A 230 g lantern is carried and hung by a handle that folds into its foot. Take the origin on the lantern's axis, at the hinge's height; the handle lies on the -x side.

The hinge runs along y at x = -4. Its bearings are 3.8 mm grooves, from 18.4 to 20.7 mm either side. The recess ends in a wall at x = 0.8, with its roof 4.6 above and the table 5.4 below. Parts inside the handle reach radius 22.4. It swings 94° and a fingertip must catch it.

It also houses a hook: centreline radius 26.6 from 96 to 246.5°, 3.8 mm wide, 5.4 high, 5.6 at its pin. The pin, a coiled spring pin 1.5 x 9, is at 237° and needs 1.5 to 1.6 mm holes. The hook swings out 35°, then rests its heel, hollowed to radius 24.5, on the handle.

Loads: 9 N at the handle's crown, or about 60 N each at the hook's pin and heel. Outdoors. 100,000 a year.

The 60 N at a 1.5 mm pin decides the material: glass-filled nylon, PA6-GF30. The mould parts through the pegs, with one slide for the hook's nest.

The handle is a half ring, 8.8 mm high in the 10 mm space, from radius 23 to a lip at 29.5 that a fingertip can catch. Its ends are rounded about the hinge. Two 3.6 mm pegs point inward. With 9 N at the crown, each carries 4.5 N about 3 mm from its root, which is only 3 MPa.

The nest is 5.8 mm high, which gives the hook's boss 0.2 mm of play. Behind it stands a 1.5 mm web with its back at radius 24.5, where the hook's heel comes to rest. Near the tip the nest is open below, so that a finger can pick the hook out.

At the pin both cheeks are full, with plain 1.55 mm holes. The lower cheek keeps 1.6 mm of wall to its rim. The solid end beyond is cored out by a pocket 6.6 mm deep.

The part in CadQuery (millimetres):

```python
"""Handle."""

from math import cos, radians, sin, tan
import cadquery as cq

DRAFT = 0.6
LEAN = tan(radians(DRAFT))
PIVOT_X = -4
HANDLE_H, HANDLE_IN, LIP_R, LIP_Z = 8.8, 23, 29.5, 3.6
HANDLE_LOW_R, FORK_FROM = 29, 231  # the lower cheek's rim and end leave over 1.5 of wall round the hook's pin
FORK_H, UNDER_LIP_R, NIB_ANGLE = 5.8, 26.7, 218
WEB_R = 24.5  # back of the hook's nest
NEST_FROM, UNDER_LIP_FROM, NEST_TO = 85, 140, 248  # angles round the axis
PEG_D = 3.6
PEG_Y = 18.6
POCKET, POCKET_L, POCKET_W, POCKET_DEEP = (-5, -25.8), 6.4, 2.2, 6.6
HOOK_R = 26.6
PIN_D, PIN_ANGLE = 1.55, 237  # the holes in fork and hook: the middle of the 1.5 H12 that an ISO 8751 coiled spring pin takes


def polar(r, angle):
    return r * cos(radians(angle)), r * sin(radians(angle))


PIN_AT = polar(HOOK_R, PIN_ANGLE)


def sector(start, end, *outline):
    """Part of a ring with this (r, z) outline, between two angles round the axis."""
    return (
        cq.Workplane("XZ")
        .polyline(outline)
        .close()
        .revolve(end - start, (0, 0, 0), (0, 1, 0))
        .rotate((0, 0, 0), (0, 0, 1), start)
    )


def hook_nest():
    """The room for the hook in the handle's rim, over a narrow lip with a nib."""
    half, out = FORK_H / 2, WEB_R + 6
    web = lambda z: (WEB_R + z * LEAN, z)
    nest = sector(UNDER_LIP_FROM, FORK_FROM, (UNDER_LIP_R, -HANDLE_H), (out, -HANDLE_H), (out, 0), (UNDER_LIP_R, 0))
    nest = nest.edges("|Z").edges(cq.selectors.NearestToPointSelector((*PIN_AT, 0))).fillet(1)  # root of the lower cheek
    nib = cq.Workplane("XY").pushPoints([polar(UNDER_LIP_R - 1.6, NIB_ANGLE)]).circle(2.2).extrude(HANDLE_H, both=True)
    return (
        nest.cut(nib)
        .union(sector(NEST_FROM, UNDER_LIP_FROM, web(-HANDLE_H), (out, -HANDLE_H), (out, half + 0.2), web(half)))  # open below, to pick out the tip
        .union(sector(UNDER_LIP_FROM, NEST_TO, web(-half), (out, -half - 0.2), (out, half + 0.2), web(half)))
    )


half = HANDLE_H / 2
handle = (
    cq.Workplane("XZ")
    .polyline([(LIP_R - 0.8, half), (HANDLE_IN + 0.1, half), (HANDLE_IN, 0), (HANDLE_IN + 0.1, -half), (HANDLE_LOW_R, -half), (LIP_R, LIP_Z)])
    .radiusArc((LIP_R - 0.8, half), -0.9)
    .close()
    .revolve(360, (0, 0, 0), (0, 1, 0))
)
handle = handle.intersect(
    cq.Workplane("XZ", origin=(PIVOT_X - 20, 0, 0)).slot2D(2 * 20 + HANDLE_H, HANDLE_H).extrude(40, both=True)
)
for side in (1, -1):  # pegs
    peg = cq.Workplane("XZ", origin=(PIVOT_X, side * PEG_Y, 0)).circle(PEG_D / 2).extrude(-side * (HANDLE_IN + 1 - PEG_Y))
    handle = handle.union(peg)
handle = handle.cut(hook_nest())
handle = handle.cut(  # the solid end is cored out
    cq.Workplane("XY", origin=(*POCKET, half)).slot2D(POCKET_L, POCKET_W).extrude(-POCKET_DEEP, taper=1)
)
handle = handle.cut(  # plain hole through both cheeks
    cq.Workplane("XY", origin=(*PIN_AT, 0)).circle(PIN_D / 2).extrude(half, both=True)
)

result = handle
```
